The left side of a drone's camera cage joins two plates, guards the lens and holds the camera's rubber mount. Take the camera's tilt axis at the drone's middle as datum: x left, y forward, z to the belly. The plates' inner faces are at z −14.5 and 15.5. M3 screws enter through both at (14.5, −9), and through the upper one also at (14, −27.5), reaching 6 mm in from above and 4.5 mm from the belly. The camera is 22 mm wide and its lens ends at y 9.3. The mount needs a window with corners (3.3, ±3.3) and (−8.9, ±6.8) in y and z, radius 3 mm, its front turned 22.5° skyward; its shoulder bears at x 13.7. Behind y −13.5 a cover leaves room only to x 16.6. An action camera on top loads each side with 6.5 N, and crashes hit the front. 1,500 a year.

Three M3 threads enter the edges of a narrow part. At the rear one only 0.8 mm of wall is left outside the thread, which rules out plastic. Aluminium 7075 holds such threads and takes a frontal hit, and milling gives the stepped thickness.

The plate starts at x 13.7, where the mount's shoulder bears. It is 3.6 mm thick round the window and 2.6 mm at the front tip and toward the rear, where its outer face at 16.3 clears the cover by 0.3 mm. Bosses reach in to x 11.5 round the threads, 0.5 mm from the camera's side. At y −9 the threads are 7 mm deep at the top and 5.5 mm at the foot, so each screw stops 1 mm short of the end. At the rear the plate is only 6 mm high, so the thread runs right through and the screw ends flush with the lower edge.

The front edge stands at y 16.5, 7 mm ahead of the lens, so a flat obstacle meets metal first. A second window ahead of the mount saves mass, with corner radii of 1.7 and 2 mm for the cutter.

The part in FreeCAD (millimetres):

```python
"""Cheek left."""

import math

import FreeCAD as App
import Part
from FreeCAD import Vector

STRAP_T = 1
PAD_T = 2.5  # the battery's pad, on the top plate
TOP_T = 2
BAY_H = 22  # clear height between the top and middle plates
MIDDLE_T = 2
ARM_T = 6  # the drone's arms, between the middle and bottom plates
TOP_Z = STRAP_T + PAD_T
BAY_Z = TOP_Z + TOP_T
MIDDLE_Z = BAY_Z + BAY_H
ARM_Z = MIDDLE_Z + MIDDLE_T
BOTTOM_Z = ARM_Z + ARM_T
M3 = 3
M3_CORE = 2.5
NOSE_SCREW = (14.5, 78.5)
CHEEK_TAIL_SCREW = (14, 60)
CAMERA_Y, CAMERA_Z = 87.5, BAY_Z + 14.5
TILT_RANGE = (-5, 50)
CHEEK_BOSS_X, CHEEK_IN_X, CHEEK_THIN_X, CHEEK_OUT_X = 11.5, 13.7, 16.3, 17.3
CHEEK_TOP, CHEEK_FOOT = BAY_Z - CAMERA_Z, BOTTOM_Z - CAMERA_Z
CHEEK_SIDE = [(-31.5, CHEEK_TOP, 1), (4, CHEEK_TOP, 10), (16.5, -5, 4), (16.5, 4, 4), (8, CHEEK_FOOT, 6), (-13, CHEEK_FOOT, 1),
              (-13, -3.5, 4), (-19.5, -8.5, 4), (-31.5, -8.5, 1)]
CHEEK_WINDOW = [(7, -9.5, 1.7), (13.5, -3.5, 2), (13.5, 2.8, 2), (7, 11.5, 1.7)]
CHEEK_THICK = (-12.5, 9)  # the stretch that has the full thickness
CHEEK_BOSSES = [(-36, -24, -18, -5), (-17, -5.8, -18, -4.8), (-17, -5.8, 7.7, 20)]  # round the tapped holes
CHEEK_BOSS_R = 2
CHEEK_FOOT_TAP, CHEEK_TOP_TAP, TAP_RUNOUT = 5.5, 7, 1.2
INSERT_SPIGOT = [(3.3, -3.3, 3), (3.3, 3.3, 3), (-8.9, 6.8, 3), (-8.9, -6.8, 3)]  # the part of the rubber mount that fills the cheek's window, and the window itself
INSERT_ANGLE = sum(TILT_RANGE) / 2


def outline(corners, x=0):
    """A face across X through the (y, z) corners, each rounded by its radius."""
    points = [Vector(x, y, z) for y, z, _ in corners]
    arcs = []
    for i, corner in enumerate(points):
        radius = corners[i][2]
        back = (points[i - 1] - corner).normalize()
        ahead = (points[(i + 1) % len(points)] - corner).normalize()
        half = back.getAngle(ahead) / 2
        reach = radius / math.tan(half)
        middle = (back + ahead).normalize() * (radius / math.sin(half) - radius)
        arcs.append((corner + back * reach, corner + middle, corner + ahead * reach))
    edges = []
    for i, arc in enumerate(arcs):
        edges.append(Part.LineSegment(arcs[i - 1][2], arc[0]).toShape())
        edges.append(Part.Arc(*arc).toShape())
    return Part.Face(Part.Wire(edges))


def placed(corners, origin, angle):
    """The corners turned by the angle, then moved to the origin."""
    placement = App.Placement(Vector(*origin, 0), App.Rotation(Vector(0, 0, 1), angle))
    return [(*tuple(placement.multVec(Vector(x, y, 0)))[:2], *rest) for x, y, *rest in corners]


ACROSS = Vector(1, 0, 0)


def cheek_boss(y0, y1, z0, z1):
    return [(y, z, CHEEK_BOSS_R) for y, z in ((y0, z0), (y1, z0), (y1, z1), (y0, z1))]


INSERT_WINDOW = placed(INSERT_SPIGOT, (0, 0), -INSERT_ANGLE)
CHEEK_TAPS = [  # x, y, the face's z, way in, thread depth
    (NOSE_SCREW[0], NOSE_SCREW[1] - CAMERA_Y, CHEEK_FOOT, -1, CHEEK_FOOT_TAP),
    (NOSE_SCREW[0], NOSE_SCREW[1] - CAMERA_Y, CHEEK_TOP, 1, CHEEK_TOP_TAP),
    (CHEEK_TAIL_SCREW[0], CHEEK_TAIL_SCREW[1] - CAMERA_Y, CHEEK_TOP, 1, CHEEK_TOP_TAP)]
right = False

bosses = [outline(cheek_boss(*boss), CHEEK_BOSS_X).extrude(ACROSS * (CHEEK_IN_X - CHEEK_BOSS_X))
          for boss in CHEEK_BOSSES]
thin = Part.makeBox(CHEEK_THIN_X - CHEEK_IN_X, 80, 40, Vector(CHEEK_IN_X, -40, -20))
thick = Part.makeBox(CHEEK_OUT_X - CHEEK_THIN_X, CHEEK_THICK[1] - CHEEK_THICK[0], 40,
                     Vector(CHEEK_THIN_X, CHEEK_THICK[0], -20))
part = thin.multiFuse([thick] + bosses).removeSplitter()
part = part.common(outline(CHEEK_SIDE).extrude(ACROSS * CHEEK_OUT_X))
for window in (CHEEK_WINDOW, INSERT_WINDOW):
    part = part.cut(outline(window).extrude(ACROSS * CHEEK_OUT_X))
for x, y, z, way, depth in CHEEK_TAPS:
    part = part.cut(Part.makeCylinder(M3 / 2, depth, Vector(x, y, z), Vector(0, 0, way)))
    part = part.cut(Part.makeCylinder(M3_CORE / 2, depth + TAP_RUNOUT, Vector(x, y, z), Vector(0, 0, way)))
if right:
    part = part.mirror(Vector(0, 0, 0), ACROSS)

result = part.removeSplitter()
Part.show(result)
```
